Steel must never touch glass at the bottom of an insulator's blind bore, and this part keeps them at least 1 mm apart. The bore is 31 mm across with a 5 mm corner radius, so its closed end is flat over 21 mm. The pin's end is 25 mm across, domed to 50 mm radius, and a jig holds it down on this part while mortar is vibrated in around it; the dome's crown must come to rest 1.2 mm from the glass. After curing, the line pulls the pin away from it, so it carries no line load. One goes into each of 1,000,000 insulators a year.

What is wanted is a soft stop that gives way by a known amount under a light push. Cork does that, squeezes without bulging sideways into the mortar's space, and is cheap to cut from sheet with a steel-rule die.

The disc is 18 mm across, so it lies on the flat of the bore's end and stays clear of the corner radius. At 2 mm thick it can lose 0.8 mm under the crown of the dome and still leave 1.2 mm. The dome falls away by 0.8 mm at the pad's edge, so the edge is barely touched and the pin settles on the centre.

The part in OpenSCAD (millimetres):

```openscad
// Pin pad.

$fn = 96;

PAD_D = 18;
PAD_T = 2;

cylinder(d = PAD_D, h = PAD_T);
```
